Design the rod that joins piston and diaphragm in a pneumatic valve. Heights are from its foot, valve shut.

- Compressor at the foot: a T-slot 16.2 mm wide and 2.6 high; above it a mouth 10.2 mm wide and 2.2 high. The rod must not turn in it.
- A standard M5 nut (8 mm across flats, 4.7 high) sits in the foot, on the diaphragm's stud, which ends at 5.5 and rises with it. It may not turn, but must be free to rise at least 1.5 mm.
- Guide: 12 mm bore from 13.3 to 40.3, with an O-ring 12 × 2 at 35.7.
- Piston: 4 mm thick, 8.2 mm hole, between two 1.6 mm M8 washers; the lower one starts at 44.7. Above come a 9.2 mm M8 lock nut and an indicator tapped M8, 19 mm deep. An O-ring 8 × 1.5 in the piston's top seals on the stem, from 48.3 to 50.3.
- When the lock nut is tightened, the rod can only be held from above.
- 1,050 N down; 8 mm stroke; traces of acid vapour; 6,000 a year.

Acid vapour and a sliding seal call for 316 stainless, turned from bar with a fine finish on the seal's track and then passivated.

The rod is 11.92 mm, with 0.08 mm of play in its guide. At 44.7 mm it steps down to an M8 stem. Inside its bevel the shoulder has 38 mm² under the washer and takes 1,050 N at 27 MPa. The stem is 31 mm long, so 14.6 mm is left above the lock nut for the indicator. Its first 6 mm, up to 50.7, stay unthreaded, since the piston's O-ring seals there.

A head 16 mm across and 2.5 thick hangs in the T-slot. Above it two flats, 10 mm apart, fit the slot's mouth and stop the rod from turning.

The foot has a broached hexagon, 8.2 mm across flats and 6.5 deep, which gives the M5 nut 1.8 mm of float. A round bore 1 mm deeper clears the stud's end, which then stands at 7.3; it must be free of chips. A 4 mm hexagon in the top lets a key hold the rod through the spanner.

The model, in build123d:

```python
"""Spindle."""

from build123d import *

PLAY = 0.1  # a side: the play of slip fits
SEAT_Z = 40
BOSS_H = 10
CUSHION_T = 3
PAD_SQUEEZE = 0.3
FLOAT_NUT_AF, FLOAT_NUT_H, FLOAT = 8, 4.7, 1.8
HUB_T = 3
POST_BORE = 12
SPINDLE_D = POST_BORE - 0.08
STEM_D = 8
STEM_L = 31
HEAD_D, HEAD_T, SPINDLE_AF, SPINDLE_FLATS = 16, 2.5, 10, 3
NUT_SOCKET, KEY_SOCKET = (FLOAT_NUT_AF + 2 * PLAY, FLOAT_NUT_H + FLOAT), (4.1, 5)  # hexagons: across flats, depth
CHIP_ROOM = 1
WASHER_T = 1.6
PISTON_Z = 81
PISTON_T = 4
CROWN_H = 25
STUD_Z = SEAT_Z + BOSS_H
SHANK_L = CUSHION_T - PAD_SQUEEZE + HUB_T
SPINDLE_Z = STUD_Z + SHANK_L
CROWN_Z = PISTON_Z + CROWN_H
SHOULDER_Z = CROWN_Z - PISTON_T - WASHER_T
SPINDLE_L = SHOULDER_Z - SPINDLE_Z
ON_BASE = (Align.CENTER, Align.CENTER, Align.MIN)


def down_from(z):
    return Plane((0, 0, z), (1, 0, 0), (0, 0, -1))


def hex_socket(flats, depth):
    with BuildPart() as socket:
        with BuildSketch():
            RegularPolygon(flats / 2, 6, major_radius=False)
        extrude(amount=depth)
        Cylinder((flats + PLAY) / 2, depth + CHIP_ROOM, align=ON_BASE)
    return socket.part


with BuildPart() as spindle:
    Cylinder(SPINDLE_D / 2, SPINDLE_L, align=ON_BASE)
    chamfer(spindle.edges().sort_by(Axis.Z)[-1], 0.5, 1.5, reference=spindle.faces().sort_by(Axis.Z)[-1])
    Cylinder(STEM_D / 2, SPINDLE_L + STEM_L, align=ON_BASE)
    chamfer(spindle.edges().sort_by(Axis.Z)[-1], 0.9)
    # The head carries the compressor, and the flats key the two together
    Cylinder(HEAD_D / 2, HEAD_T, align=ON_BASE)
    with Locations((0, 0, HEAD_T)), GridLocations(0, SPINDLE_AF + 2, 1, 2):
        Box(SPINDLE_D, 2, SPINDLE_FLATS, align=ON_BASE, mode=Mode.SUBTRACT)
    # The stud's nut floats in the foot, so that the stud only lifts; a hex key in the top holds against the piston nut
    add([hex_socket(*NUT_SOCKET), down_from(SPINDLE_L + STEM_L) * hex_socket(*KEY_SOCKET)], mode=Mode.SUBTRACT)

result = spindle.part
```
